Owners take this ring off by hand to change the soft valve tube in a pool cleaner's cartridge, and they pull the cartridge out by it through a 72 mm bore. With heights from the tube's lower end, it must press the tube's 3 mm flange, 49.4 mm across, onto a chamber's mouth at 3 mm, and lead water from the foot through the tube's cup, 39.4 mm wide and 12 mm deep, into a 27 mm throat. The chamber offers two opposite lugs, 25 to 28 mm from the axis, with upper faces at 6 mm and a 0.25 mm click, under yokes at 8.6 mm; two sprung latch arms hang from 9 mm, 31.8 mm from the axis, and must be stopped soon after they bend 4.5° inward. Seen from above, each lug lies clockwise of an arm: measured from the plane through the axis and the arms, its stop is at 10 mm, its click at 20.5 mm and its open end at 22.5 mm. Make 30,000 a year, for chlorinated water.

Hand removal and two lugs call for a bayonet. Two hooks, 8.4 mm wide, turn over the lugs. Their heads are only 2 mm thick, so that they pass under the yokes while riding the click. Four small pips press 0.2 mm into the soft flange, which acts as the bayonet's spring.

A funnel, 38.7 mm outside, stands in the tube's cup with 0.35 mm of clearance and narrows to a 28 mm throat. The water does meet a step there: the bore is 34.5 mm wide up to a shoulder 3 mm wide and only 25° off flat. Even as a square step, with 0.66 of the area left open, it would cost just 0.5 × (1 - 0.66) = 0.17 of the velocity head in the throat, so it may stay.

Two finger cups, 17 mm wide and 10 mm deep, give a grip for turning and pulling. They lie behind the latch arms, about 2 mm away at their lower ends. There a 4.5° bend moves the arm 1.7 mm, so the cup stops it just afterwards.

ABS holds the hooks' shape. Windows under the hooks let core pins rise through, so the ring is moulded in two plates without slides.

The model, in FreeCAD:

```python
"""Inlet ring. A funnel in the cup of the soft tube (the diaphragm), held on the chamber by a bayonet; z = 0 is the tube's lower end.
Two finger cups turn it and draw the cartridge out, and they stop the latch arms before these yield."""

import math
import FreeCAD as App
import Part
from FreeCAD import Vector

DRAFT = 1.0
MOUTH_R = 25
MOUTH_BORE_R = 22.8
BAYONET_R = 28
BAYONET_T = 3
HOOK_ANGLE, HOOK_W, INLET_T, INLET_GAP, PIP_BITE = 57, 8.4, 2.4, 0.6, 0.2
HOOK_T = 2  # a hook's head passes under the yoke while it rides the click
GRIP_R, GRIP_W, GRIP_L = 30.2, 17, 10  # the inlet ring's finger cups
DIAPHRAGM_FLANGE = 3
WAIST = [(17, 13.5, 13.5, 2, 2, 0), (28, 14.4, 12.3, 1.8, 1.7, 0.08), (42, 16.6, 8.9, 1.5, 1.4, 0.27), (55, 17.5, 7, 1.5, 1.4, 0.35),
         (68, 16.5, 8.6, 1.5, 1.4, 0.28), (81, 14.1, 11.9, 1.9, 1.8, 0.09),
         (92, 12.8, 12.8, 2.2, 2.2, 0)]  # the soft tube's waist; the ring uses only its first half bore, 13.5 mm
CUP_R = 19.7
CUP_DEPTH = 12
AXIS = Vector(0, 0, 1)


def slope(degrees):
    return math.tan(math.radians(degrees))


def polygon(points, y=0):
    corners = [Vector(x, y, z) for x, z in points]
    return Part.Face(Part.makePolygon(corners + corners[:1]))


def outline(ends, z):
    """A closed wire at z, symmetric about the x axis, from its two ends (x, half width)."""
    (x0, half0), (x1, half1) = ends
    return Part.makePolygon([Vector(x0, -half0, z), Vector(x1, -half1, z), Vector(x1, half1, z), Vector(x0, half0, z), Vector(x0, -half0, z)])


def tapered(near, far, width, root, tip, turn):
    """A drafted block between two radii, from its root's height to its tip's."""
    wires = []
    for z, less in ((root, 0), (tip, abs(tip - root) * slope(DRAFT))):
        half = width / 2 - less
        wires.append(outline([(near + less, half), (far - less, half)], z))
    return Part.makeLoft(wires, True).rotated(Vector(), AXIS, turn)


INLET_TOP, HOOK_AT = -INLET_GAP, DIAPHRAGM_FLANGE + BAYONET_T
INLET_LOW = INLET_TOP - INLET_T


def hook_windows():
    """The rooms under the inlet ring's hooks."""
    return [tapered(MOUTH_R + 0.1, BAYONET_R + 0.45, HOOK_W + 0.6, INLET_LOW - 1, HOOK_AT, HOOK_ANGLE + turn) for turn in (0, 180)]


def finger_rooms():
    """The rooms in the inlet ring's finger cups."""
    return [tapered(MOUTH_R - 1.8, GRIP_R - 2.2, GRIP_W - 4, INLET_TOP + 1, INLET_LOW - GRIP_L + 2.2, turn) for turn in (90, 270)]


def drafted_ear(ends, turn):
    """An ear of the ring's thickness, with all its sides drafted inwards to the top."""
    (r0, half0), (r1, half1) = ends
    less = INLET_T * slope(DRAFT)
    lean = (half1 - half0) / (r1 - r0)
    side = less * math.hypot(1, lean)
    top = [(r0 + less, half0 + lean * less - side), (r1 - less, half1 - lean * less - side)]
    return Part.makeLoft([outline(ends, INLET_LOW), outline(top, INLET_TOP)], True, True).rotated(Vector(), AXIS, turn)


throat, cup = WAIST[0][1] + 0.5, CUP_R - 0.35
ear = [(MOUTH_R - 4, HOOK_W / 2 + 7.5), (BAYONET_R + 2.7, HOOK_W / 2 + 2)]
ring = polygon([(cup - 1.8, INLET_LOW), (MOUTH_R, INLET_LOW), (MOUTH_R - 0.1, INLET_TOP), (cup + 0.2, INLET_TOP), (cup, CUP_DEPTH - 1.2),
                (cup - 0.8, CUP_DEPTH - 0.3), (throat, CUP_DEPTH - 0.3), (throat + 0.3, CUP_DEPTH - 1.9),
                (cup - 2.1, CUP_DEPTH - 3.3)]).revolve(Vector(), AXIS, 360)
for turn in (0, 180):
    ring = ring.multiFuse([
        drafted_ear(ear, HOOK_ANGLE + turn),
        tapered(MOUTH_R + 0.35, BAYONET_R + 2.6, HOOK_W, INLET_TOP, HOOK_AT + HOOK_T, HOOK_ANGLE + turn),
        tapered(MOUTH_R - 3, GRIP_R, GRIP_W, INLET_LOW, INLET_TOP, 90 + turn),
        tapered(MOUTH_R - 1.5, GRIP_R, GRIP_W, INLET_LOW, INLET_LOW - GRIP_L, 90 + turn),
    ]).removeSplitter()
ring = ring.cut(hook_windows() + finger_rooms()).removeSplitter()

# pips press into the soft flange, which is the bayonet's spring
pip = Part.makeCone(1.4, 0.9, INLET_GAP + PIP_BITE, Vector(MOUTH_BORE_R, 0, INLET_TOP))
ring = ring.multiFuse([pip.rotated(Vector(), AXIS, HOOK_ANGLE + turn) for turn in (0, 90, 180, 270)]).removeSplitter()

result = ring
Part.show(result)
```
